This is the fastest moulded gear in a small servo, driven by the motor's brass pinion. Sizes in mm; z from the gear's underside.

- Turns on a fixed, hardened 1.5 pin, over a 3.7 thrust pad, at about 2,540 rpm on 4.8 V.
- Motor pinion: 9 teeth, module 0.3, 20°, shift +0.4, centres 8.25, z -0.8 to 1.5. Ratio 46:9.
- Next wheel: 50 teeth, module 0.3, shift -0.35, centres 9, z 1.5 to 3.3. Ratio 5:1.
- Keep 0.5 below that wheel.
- It is dropped in past a fixed hood that leaves a radius of 7.26 at its narrowest.
- Next gear on the same pin: z 3.8; leave about 0.07.
- Torque: 12 mN m at a 6 V stall.
- It must not wear the brass pinion.
- 200,000 a year, greased at assembly.

Glass fibres would scour the brass pinion at motor speed, so this gear is moulded in plain PA6. The price is a thin margin at stall: its small teeth push with 12 mN m / 1.5 mm = 8 N.

The ratios ask for 46 teeth on the wheel and 10 on the pinion. The wheel is 1 mm wide, which leaves the 0.5 mm gap below the next wheel. An inward shift of 0.4 module matches the motor pinion and brings the wheel to 14.2 mm across, so it drops past the hood.

The small pinion continues up to z 3.73 and serves as the spacer to the gear above. Its dedendum is 1.3 modules, so its rounded roots clear the mating tips.

The bore is 1.54 mm, with a lead-in below to find the pin. Three gates sit in shallow wells in the underside, where their stubs cannot touch.

The model, in FreeCAD:

```python
"""First gear."""

import math
import FreeCAD as App
import Part
from FreeCAD import Vector

END_FLOAT, FACE_GAP = 0.2, 0.5  # along a stack of gears, and between wheels that overlap
LEAD_IN = 0.3
# Teeth: count, shift, thinning, addendum, dedendum
STAGE_1_MODULE, STAGE_1_FACE = 0.3, 1
STAGE_1_WHEEL = (46, -0.4, 0.14, 1, 1.25)
STAGE_2_MODULE, STAGE_2_FACE = 0.3, 1.8
STAGE_2_PINION = (10, 0.35, 0, 1, 1.3)
PRESSURE_ANGLE = 20


def tan(degrees):
    return math.tan(math.radians(degrees))


GEAR_1_Z = 22.2  # the wheels' undersides
GEAR_2_Z = GEAR_1_Z + STAGE_1_FACE + FACE_GAP
GEAR_3_Z = GEAR_2_Z + STAGE_2_FACE + FACE_GAP
GEAR_BORE = 1.54
GATES = 3
GATE_WELL = 1.6
GATE_SINK = 0.3
GEAR_1_GATE_R = 3.2
GEAR_1_H = GEAR_3_Z - END_FLOAT / 3 - GEAR_1_Z


def polar(r, angle):
    return Vector(r * math.cos(angle), r * math.sin(angle), 0)


def gear_outline(module, teeth, shift, thinning, addendum, dedendum, tooth_at):
    """Involute teeth; each root is one arc, tangent to both flanks. One tooth points tooth_at degrees from +x."""
    alpha, step = math.radians(PRESSURE_ANGLE), math.tau / teeth
    pitch_r = module * teeth / 2
    base_r, tip_r, root_r = pitch_r * math.cos(alpha), pitch_r + module * (addendum + shift), pitch_r - module * (dedendum - shift)

    def involute(angle):
        return math.tan(angle) - angle

    def slope(r):
        return math.acos(min(base_r / r, 1))

    def half_tooth(r):
        return (math.pi / 2 + 2 * shift * math.tan(alpha) - thinning) / teeth + involute(alpha) - involute(slope(r))

    # The flank's foot is where the tangent arc just reaches the root circle
    low, high = root_r, root_r + module
    for _ in range(30):
        foot_r = (low + high) / 2
        half_gap = step / 2 - half_tooth(foot_r)
        floor_r = foot_r * (math.cos(slope(foot_r)) - math.sin(half_gap)) / math.cos(slope(foot_r) + half_gap)
        low, high = (foot_r, high) if floor_r < root_r else (low, foot_r)

    radii = [foot_r + (tip_r - foot_r) * k / 5 for k in range(6)]
    rising, falling = ([polar(r, side * half_tooth(r)) for r in radii] for side in (-1, 1))

    def flank_edge(side, flank):
        start, end = [polar(1, side * (half_tooth(r) - slope(r))) for r in (foot_r, tip_r)]
        curve = Part.BSplineCurve()
        curve.interpolate(Points=flank, InitialTangent=start, FinalTangent=end)
        return curve.toShape()

    tooth = [
        flank_edge(-1, rising),
        Part.Arc(rising[-1], Vector(tip_r, 0, 0), falling[-1]).toShape(),
        flank_edge(1, falling),
        Part.Arc(falling[0], polar(root_r, step / 2), polar(foot_r, step - half_tooth(foot_r))).toShape(),
    ]
    edges = [edge.rotated(Vector(0, 0, 0), Vector(0, 0, 1), tooth_at + 360 * k / teeth) for k in range(teeth) for edge in tooth]
    return Part.Face(Part.Wire(edges))


def pinion_outline(module, pinion, toward):
    """A tooth points toward the mating wheel."""
    return gear_outline(module, *pinion, toward)


def wheel_outline(module, wheel, toward):
    """A gap points toward the mating pinion."""
    return gear_outline(module, *wheel, toward + 180 / wheel[0])


def pin_bore(z0, z1):
    """A gear's running bore, with a lead-in below."""
    lead_in = Part.makeCone((GEAR_BORE + LEAD_IN) / 2, GEAR_BORE / 2, LEAD_IN, Vector(0, 0, z0))
    bore = Part.makeCylinder(GEAR_BORE / 2, z1 - z0 - LEAD_IN, Vector(0, 0, z0 + LEAD_IN))
    return lead_in.fuse(bore)


def gate_places(radius):
    return [polar(radius, math.tau * k / GATES) for k in range(GATES)]


def gate_wells(radius):
    return [Part.makeCone(GATE_WELL / 2, GATE_WELL / 2 - GATE_SINK * tan(30), GATE_SINK, at) for at in gate_places(radius)]


wheel = wheel_outline(STAGE_1_MODULE, STAGE_1_WHEEL, 180).extrude(Vector(0, 0, STAGE_1_FACE))
pinion = pinion_outline(STAGE_2_MODULE, STAGE_2_PINION, 180).extrude(Vector(0, 0, GEAR_1_H))
gear = wheel.fuse(pinion).removeSplitter()
gear = gear.cut(pin_bore(0, GEAR_1_H))
for well in gate_wells(GEAR_1_GATE_R):
    gear = gear.cut(well)

result = gear
Part.show(result)
```
